Eight a year: the dry housing of an underwater thruster's motor, at 100 m in salt water. The motor sheds about 45 W, and the water outside is its only cooling.

Count z from the lid's outer face. The lid's flange takes z 0 to 3 and its plug ends at 21. The seal housing's plug runs from 85 to 103, where its flange begins. Both plugs are 39.97 across, with a 40.9 part toward the flange, 8.5 long behind a 1 mm taper. Each has an O-ring 36 x 2, 40.9 across when stretched into its groove and not yet squeezed, at z 16 to 19 and 87 to 90. Three M3 screws hold each, radially at z 8 and 98, 120 degrees apart.

From the propeller's end come an end shield, 37.5 across, pressed in at z 30 to 39, and a bonded stator, 40 across, at z 46 to 78. The motor's leads pass through to the lid. A clamp grips a 46 outside.

Cooling and pressure both favour metal close round the stator. 6061-T6 conducts well, and with a 3 mm wall the hoop stress is only 1.0 × 23 / 3 = 8 MPa.

The shield and stator carry the motor's air gap, so their seats must be true to each other and to the seal housing. All three are bored from the propeller's end in one chucking: 40.05 for stator and plug, then 37.5 for the shield, which stops on a web with a 32 hole for the leads. The can is then turned round for the lid's bore.

Each mouth opens to 41, so the O-ring passes the countersunk screw holes without being cut. The holes are on the wet side of the ring. Anodising covers everything, as salt water creeps into the mouths.

The part in OpenSCAD (millimetres):

```openscad
// Motor can.

$fn = 96;

CLEAR = 3.4;  // M3 clearance hole, ISO 273 medium
SINK_D = 7;  // countersink for ISO 10642 M3
EDGE = 0.4;  // broken edges and lead-ins
CAN_D = 46;
CAN_L = 103;
LID_T = 3;
CAN_ROOM = 32;
SHIELD_SEAT = 37.5;
STATOR_BORE = 40.05;
CAN_MOUTH = 41;
CAN_MOUTH_Z = 93.5;
CAN_SCREW_Z = 98;
THREE = [0, 120, 240];
SHIELD_Z = 30;
STATOR_Z = 46;
HOUSING_Z = 85;
eps = 0.01;

// Places round the z axis, each looking outward.
module radial(radius, z, angles) {
    for (a = angles)
        rotate([0, 0, a]) translate([radius, 0, z]) rotate([0, 90, 0]) children();
}

// A countersunk clearance hole below z = 0.
module sunk_m3(depth) {
    rotate_extrude()
        polygon([
            [0, eps], [SINK_D / 2, eps], [SINK_D / 2, 0],
            [CLEAR / 2, (CLEAR - SINK_D) / 2],
            [CLEAR / 2, -depth], [0, -depth]
        ]);
}

CAN_INSIDE = [
    [CAN_MOUTH / 2 + EDGE, CAN_L],
    [CAN_MOUTH / 2, CAN_L - EDGE],
    [CAN_MOUTH / 2, CAN_MOUTH_Z],
    [STATOR_BORE / 2, CAN_MOUTH_Z - 1.5],
    [STATOR_BORE / 2, STATOR_Z],
    [SHIELD_SEAT / 2 + EDGE, STATOR_Z],
    [SHIELD_SEAT / 2, STATOR_Z - 1],
    [SHIELD_SEAT / 2, SHIELD_Z],
    [CAN_ROOM / 2, SHIELD_Z]
];

// The can's two mouths are alike: the place at the lid's end that answers to z at the seal housing's.
function at_lid(z) = CAN_L + LID_T - z;

// From the room out to the lid's mouth.
CAN_FORE = concat(
    [
        [CAN_ROOM / 2, at_lid(HOUSING_Z) + 1],
        [STATOR_BORE / 2, at_lid(HOUSING_Z) + 1]
    ],
    [for (i = [3:-1:0]) [CAN_INSIDE[i][0], at_lid(CAN_INSIDE[i][1])]]
);

module can() {
    difference() {
        rotate_extrude()
            polygon(concat([[CAN_D / 2, LID_T], [CAN_D / 2, CAN_L]], CAN_INSIDE, CAN_FORE));
        for (z = [CAN_SCREW_Z, at_lid(CAN_SCREW_Z)])
            radial(CAN_D / 2, z, THREE) sunk_m3(4);
    }
}

can();
```
